Two of these turn about the post of a circling hopping rig, each on two stacked ball bearings of 17 × 26 × 5 mm. The lower one carries the boom's hinge on its top face, held by two M3 screws that lie 5 mm either side of a radial line and 16.5 mm out from the post's axis, and has a magnet of 4 × 3 mm facing down at 17 mm radius to trip a lap sensor; the upper one holds a spring's M3 screw in one of the same two places, with a pull of 7.6 N. Expect a tilting moment of 3.2 N m on the lower one, slow full circles in a dry room, and a need for four a year.

One shape can do both jobs, so both rings get every hole and only one drawing is made. It is turned from aluminium 6061-T6, then drilled, tumbled and anodised with the seat masked.

The bearing seat is 25.99 mm in diameter and 10 mm deep, a light press for both outer rings. It is bored in one go, so the two bearings share an axis. A 1 mm lip with a 24 mm bore stops them at the top.

At 45 mm outside, the wall is 9.5 mm thick. The M3 threads, 17.2 mm from the axis, sit near its middle and go 7 mm deep. The magnet has a blind hole from below.

Four radial M4 threads at half height take keeper screws, whose tips touch both outer rings. The M3 holes pass the nearest of them with 1.5 mm of metal between.

The model, in FreeCAD:

```python
"""Swivel ring."""

import FreeCAD as App
import Part
from FreeCAD import Vector
from math import cos, radians, sin, tan

PITCH = {1.6: 0.35, 2: 0.4, 2.5: 0.45, 3: 0.5, 4: 0.7, 5: 0.8, 10: 1.5}
DRILL_POINT = 118
LEAD_IN = 0.3
PRESS = 0.01                        # a shouldered bearing seat under its outer ring: M7
RING_BEARING = (17, 26, 5, 19.9)    # 6803
MAGNET_D, MAGNET_H = 4, 3           # south pole toward its switch
RING_D = 45
RING_H = 11
RING_LIP_D = 24
RING_HOLE_X, RING_HOLE_Y = 5, -16.5
LAP_R = 17
Z = Vector(0, 0, 1)
OVERRUN = 1                         # the cutters start this far outside the part


class Bore:
    """A hole that is drilled, flat (flat-bottomed), tapped, reamed or bored; mouth is its 90 degree countersink."""

    def __init__(self, kind, at, along, d, depth, blind=False, mouth=0):
        self.kind = kind
        self.at = at
        self.along = along
        self.d = d
        self.depth = depth
        self.blind = blind
        self.mouth = mouth

    @property
    def drill(self):
        """Diameter and depth of the drill; under a blind thread it goes two pitches further."""
        if self.kind != "tapped":
            return self.d, self.depth
        pitch = PITCH[self.d]
        return round(self.d - pitch, 2), self.depth + 2 * pitch * self.blind


def point_of(d):
    return d / 2 / tan(radians(DRILL_POINT / 2))


def sink(part, bores):
    """Cuts the holes into the part."""
    for bore in bores:
        d, depth = bore.drill
        start = bore.at - bore.along * OVERRUN
        part = part.cut(Part.makeCylinder(bore.d / 2, bore.depth + OVERRUN, start, bore.along))
        if depth > bore.depth:
            part = part.cut(Part.makeCylinder(d / 2, depth + OVERRUN, start, bore.along))
        if bore.mouth:
            part = part.cut(Part.makeCone(bore.mouth / 2, bore.d / 2, (bore.mouth - bore.d) / 2, bore.at, bore.along))
        if bore.blind and bore.kind in ("drilled", "tapped"):
            part = part.cut(Part.makeCone(d / 2, 0, point_of(d), bore.at + bore.along * depth, bore.along))
    return part


def seat(kind, at, along, d, depth, blind=False):
    """A reamed or bored seat with its lead-in."""
    return Bore(kind, at, along, d, depth, blind, d + 2 * LEAD_IN)


def break_rims(part, radius, length=LEAD_IN):
    """Chamfers the part's full circles of that radius."""
    rims = [e for e in part.Edges
            if isinstance(e.Curve, Part.Circle) and abs(e.Curve.Radius - radius) < 1e-4 and e.isClosed()]
    return part.makeChamfer(length, rims)


def polar(r, angle, z=0):
    return Vector(r * cos(radians(angle)), r * sin(radians(angle)), z)


RING_SCREW_ANGLES = (0, 90, 180, 270)
RING_MAGNET = polar(LAP_R, 135)
RING_BORES = [*(Bore("tapped", polar(RING_D / 2, a, RING_H / 2), polar(-1, a), 4, (RING_D - RING_BEARING[1]) / 2 + 0.5) for a in RING_SCREW_ANGLES),
              *(Bore("tapped", Vector(side * RING_HOLE_X, RING_HOLE_Y, RING_H), Vector(0, 0, -1), 3, 7, True) for side in (-1, 1)),
              Bore("drilled", RING_MAGNET, Z, MAGNET_D + 0.1, MAGNET_H, True)]

ring = Part.makeCylinder(RING_D / 2, RING_H)
ring = break_rims(ring, RING_D / 2)
ring = sink(ring, [seat("bored", Vector(0, 0, 0), Z, RING_BEARING[1] - PRESS, 2 * RING_BEARING[2], True),
                   Bore("bored", Vector(0, 0, 0), Z, RING_LIP_D, RING_H), *RING_BORES])

result = ring.removeSplitter()
Part.show(result)
```
